- Removable cover of a watertight cable box on a tank crawler.
- The box's top face is 122 × 38 with 3 mm corners. Its opening is 100 × 26.
- M3 threads at (±56.5, ±14) from the centre; there is no room for more.
- A rubber cord, 2 mm thick, lies in a groove of the box round the opening, 106 × 32 on its centre line. It is squeezed by 0.5 mm and pushes back with about 2 N per mm.
- It must seal at the surface as well as at 10 m, where water presses with 0.1 MPa.
- The tether hangs in a slack loop nearby, so nothing should snag it.
- 12 a year.

Water pressure hardly matters: across the 26 mm opening it stresses the plate by about 1.4 MPa. Near the surface the seal pushes the lid up and little pushes it down, and the screws are 113 mm apart along the box.

The seal's two long runs lift with 4 N/mm. A 6 mm aluminium plate, 38 mm wide, then bows by about 0.18 mm, which leaves most of the 0.5 mm squeeze. A 3 mm plate is eight times less stiff. It would lift until only about 0.13 mm of squeeze was left at mid-length, too little to rely on.

The lid is therefore plain 6 mm 6061, laser-cut to the box's outline and anodised. Its underside stays flat for the seal. Four countersunk holes keep the screw heads flush, so the tether cannot catch on them.

CAD program (CadQuery, mm):

```python
"""Junction lid."""

import cadquery as cq

CLEARANCE = {3: 3.4, 4: 4.5, 5: 5.5, 6: 6.6, 8: 9}
BOX_L = 122
BOX_W = 38
BOX_LID = 6
BOX_LID_SCREW = (56.5, 14)


def sunk(work, m):
    """For a countersunk screw ISO 10642."""
    return work.cskHole(CLEARANCE[m], round(2.24 * m + 0.1, 1), 90)


def corners(x, y):
    return [(i * x, j * y) for i in (-1, 1) for j in (-1, 1)]


lid = (
    cq.Workplane("XY")
    .box(BOX_L, BOX_W, BOX_LID, centered=(True, True, False))
    .edges("|Z")
    .fillet(3)
)
lid = sunk(lid.faces(">Z").workplane(origin=(0, 0, BOX_LID)).pushPoints(corners(*BOX_LID_SCREW)), 3)

result = lid
```
